Design the upper end of a spring can that hangs from a robot's elbow. The springs go in through this end and are then shut in, and the can must open again for service.

Measure down from the hanging pin's axis. The eye on that pin ends in a flat face at 70 mm, about 40 x 28 mm, with a central M20 thread 34 mm deep. The can's steel tube begins at 92 mm. It is 203 mm outside and 190 mm inside, and its mouth may be opened to 194 mm over 32 mm of depth.

The piston rod inside comes up to 138 mm at the top of its stroke. A press draws it down against the springs for assembly, and a split sleeve holds it there until the can hangs on its pins. The springs load the joint between eye and tube with 10.5 kN of pull, which varies with every move. Grit settles on top. Two per robot: 2,400 a year.

A screwed cap opens again and needs no ring of small screws in a 6.5 mm wall. It is turned from S235 with an M194 x 2 thread, 22 mm long including a run-out groove. A rim 203 mm across and 12 mm thick closes on the tube's end.

A 56 mm boss rises to the eye's face at 70 mm. One M20 screw comes up from inside through a 22 mm hole and holds the eye. Its head ends 134 mm down, so the piston rod stays 4 mm away.

The disc's upper face has two blind holes for a pin spanner, 12 mm across and 15 mm deep, opposite each other on a 150 mm circle. Without them no tool could turn the cap: rim and boss are round and smooth, and turning it by the eye would slacken the M20 screw. That screw's head is inside, so the eye stays on, and the spanner is forked to pass the boss.

Low-strength locker goes on some 500 mm² of the cap's thread only. At about 5 MPa it lets go at 500 x 5 x 97 mm = 240 N m; all round the thread it would hold over 5 kN m, too much for the spanner.

For service, the split sleeve must be back on the rod before the can leaves its pins. Without it the springs press the rod against the screw's head, and still push with some 1.8 kN when the cap's thread runs out: they would throw the cap off.

The disc is 34 mm thick beside the boss. Shear round the screw's head is 10.5 kN / (π x 30 x 34 mm) = 3.3 MPa. Bending is the harder test: held at its thread and pulled at the 22 mm hole, the disc bears some 5,400 N mm per mm at the hole's edge, and 6 x 5,400 / 34² = 28 MPa. S235 stands that for any number of moves, so the varying load does it no harm. At the spanner's holes the bending is down to some 950 N mm per mm, or 5 MPa, and three times that at a hole's edge is still only 15 MPa.

The model, in CadQuery:

```python
"""Balancer cap."""

import cadquery as cq

LEAD = 0.8                              # lead-in chamfers
EYE_REACH = 70
CAN_THREAD = (194, 2)
CAN_CAP = [(194, -114, -92), (203, -92, -80), (56, -80, -EYE_REACH)]     # diameter, low, high
BORE = 22
SPANNER_HOLES, SPANNER_HOLE = 150, (12, 15)       # for a forked pin spanner: diameter and depth

(thread, bottom, shoulder), (flange, _, seat), (boss, _, top) = CAN_CAP
relief = CAN_THREAD[1]
thread_r, flange_r, boss_r, bore_r = thread / 2, flange / 2, boss / 2, BORE / 2
relief_r = thread_r - 0.75 * relief

# turned body, with the thread relief under the flange
piece = (
    cq.Workplane("XZ")
    .polyline([
        (bore_r + LEAD, bottom),
        (thread_r - LEAD, bottom),
        (thread_r, bottom + LEAD),
        (thread_r, shoulder - 2 * relief),
        (relief_r, shoulder - 2 * relief),
        (relief_r, shoulder),
        (flange_r - LEAD, shoulder),
        (flange_r, shoulder + LEAD),
        (flange_r, seat - LEAD),
        (flange_r - LEAD, seat),
        (boss_r, seat),
        (boss_r, top - LEAD),
        (boss_r - LEAD, top),
        (bore_r + LEAD, top),
        (bore_r, top - LEAD),
        (bore_r, bottom + LEAD),
    ])
    .close()
    .revolve(360, (0, 0, 0), (0, 1, 0))
)

# spanner holes, with drill points
diameter, depth = SPANNER_HOLE
r = diameter / 2
drill = (
    cq.Workplane("XZ")
    .polyline([(0, 1), (r, 1), (r, -depth), (0, -depth - 0.6 * r)])
    .close()
    .revolve(360, (0, 0, 0), (0, 1, 0))
)
for x in (SPANNER_HOLES / 2, -SPANNER_HOLES / 2):
    piece = piece.cut(drill.translate((x, 0, seat)))

result = piece
```
